On both sides of a rover's tilt servo a thin bracket arm carries the camera, but the arms stand 8 mm away from the servo's round outputs, and something must bridge each gap. The outputs are 20.5 mm across and 2 mm thick, with four M2 threads on a 16 mm circle; the arm is 2 mm thick with four 2.2 mm holes on the same circle, turned by 45°, and it comes last: both arms are one bracket, slid down over the servo from above and screwed on from outside. One side drives with up to 1.9 N m, the other only guides, no screw may reach the servo's case behind the output, and 20 are needed a year.

Long screws through arm and gap would have to be threaded into 2 mm of output with everything loose. I use two sets of short ones instead. The spacer is first screwed to the output, and the arm is later screwed to the spacer.

The 45° between the two patterns makes room for both on one 16 mm circle. Four holes are counterbored to 4.2 mm, leaving 3.4 mm under the heads. M2 × 5 screws then enter the output by 1.6 mm and stay off the case, and the arm covers their heads. The other four are tapped M2 right through, and take 6 mm of an M2 × 8 screw.

At 1.9 N m each screw has 1.9/(4 × 0.008) = 59 N to hold across its axis. By friction, at 0.2, that takes a clamp force of about 300 N. Over 6 mm of M2 thread, with half of it counted as metal, the shear area is π × 2 × 6 × 0.5 = 19 mm² and the stress 16 N/mm², so 6061-T6 threads are enough. The screws into the output need the same clamp force on only 1.6 mm of thread, which is 5 mm² and 60 N/mm². Aluminium bears that too, but plastic threads would creep or strip, so the output that drives must be a metal one. The ring is turned to 22 mm outside, 6 mm bore and 8 mm length, then drilled. Both sides use the same part, though only one drives.

The model, in CadQuery:

```python
"""Horn spacer."""

import cadquery as cq

SERVO_T = 34
HORN_D = 20.5
HORN_T = 2
HORN_SCREW_R = 8
HORN_FLOOR = 3.4
ARM_Y = 27
SPACER_T = ARM_Y - SERVO_T / 2 - HORN_T

spacer = (
    cq.Workplane("XY")
    .circle((HORN_D + 1.5) / 2)
    .circle(6 / 2)
    .extrude(SPACER_T)
    .faces(">Z")
    .workplane(origin=(0, 0, SPACER_T))
    .polarArray(HORN_SCREW_R, 45, 360, 4)
    .cboreHole(2.2, 4.2, SPACER_T - HORN_FLOOR)
    .faces(">Z")
    .workplane(origin=(0, 0, SPACER_T))
    .polarArray(HORN_SCREW_R, 0, 360, 4)
    .hole(2)
)

result = spacer
```
